A pen needs a soft, non-slip finger area that can be held through long writing with damp hands, pushing with up to 5 N along the pen. It sits between two faces 33 mm apart, the nose's flange (11.8 mm across, taken as zero) and a ring 12.2 mm across; inside it, a sleeve of the nose 10.2 mm across fills the first 8 mm and must unscrew freely, and a fixed hard tube grows from 9.4 mm across at 8.8 mm to 9.9 mm at 33 mm. The pen's tray allows 16 mm of width, and 2,000,000 pens a year each take one.

Soft and non-slip points to TPE, moulded as one sleeve that needs no glue. Its bore is 9.1 mm where the hard tube is 9.4 mm, so it goes on with 3% of stretch, and the two end faces trap it. Over the first 8.8 mm the bore opens to 10.3 mm, which clears the turning sleeve by 0.05 mm a side.

The outside is waisted, from 13.7 mm near the ends to 12.4 mm in the middle, so that the fingers settle there. Two opposite flats, 5.7 mm wide at the waist, each carry 18 cross grooves at 1.5 mm pitch. The grooves are only 0.15 mm deep, because the wall over the nose's sleeve is thin: just under 0.6 mm remains at the worst groove. The flats face the two halves of the mould, so the grooves release, and a core draws out of each end.

CAD program (CadQuery, mm):

```python
"""Grip."""

from math import radians, tan
import cadquery as cq

DRAFT_ANGLE = 0.6
SEAT_PLAY = 0.05
GATE_SINK = 0.8
DRAFT = tan(radians(DRAFT_ANGLE))
SLEEVE_R = 5.1
SLEEVE_L = 8
NECK_L = SLEEVE_L + GATE_SINK
GRIP_L, GRIP_R, WAIST_R, GRIP_EDGE = 33, 6.9, 6.2, 0.8
FLAT_MID_R, FLAT_END_R = 5.5, 7.05
GROOVES, GROOVE_PITCH, GROOVE_W, GROOVE_DEPTH = 18, 1.5, 0.45, 0.15
GRIP_STRETCH = 1.03
TUBE_R = 4.7

bore_r, mouth_r, middle = TUBE_R / GRIP_STRETCH, SLEEVE_R + SEAT_PLAY, GRIP_L / 2
outline = (
    cq.Sketch()
    .arc((GRIP_R, 0), (WAIST_R, middle), (GRIP_R, GRIP_L))
    .segment((GRIP_R, GRIP_L), (bore_r + DRAFT * (GRIP_L - NECK_L), GRIP_L))
    .segment((bore_r, NECK_L))
    .segment((mouth_r, NECK_L))
    .segment((mouth_r + DRAFT * NECK_L, 0))  # clears the nose's sleeve
    .close()
    .assemble()
    .vertices(">X")
    .fillet(GRIP_EDGE)
)
grip = cq.Workplane("XZ").placeSketch(outline).revolve(360, (0, 0, 0), (0, 1, 0))

# oval finger flat with its cross grooves
flat = cq.Edge.makeThreePointArc(
    cq.Vector(FLAT_END_R, 0), cq.Vector(FLAT_MID_R, middle), cq.Vector(FLAT_END_R, GRIP_L)
)
offsets = [(k - (GROOVES - 1) / 2) * GROOVE_PITCH for k in range(GROOVES)]
grooves = (
    cq.Workplane("XZ")
    .pushPoints([flat.positionAt(0.5 + along / flat.Length()) for along in offsets])
    .ellipse(GROOVE_DEPTH, GROOVE_W / 2)
    .extrude(GRIP_R)
)
flats = (
    cq.Workplane("XZ")
    .moveTo(FLAT_END_R, 0)
    .threePointArc((FLAT_MID_R, middle), (FLAT_END_R, GRIP_L))
    .close()
    .extrude(GRIP_R)
    .union(grooves)
    .mirror("XZ", union=True)
    .mirror("YZ", union=True)  # the far side's flat
)

result = grip.cut(flats)
```
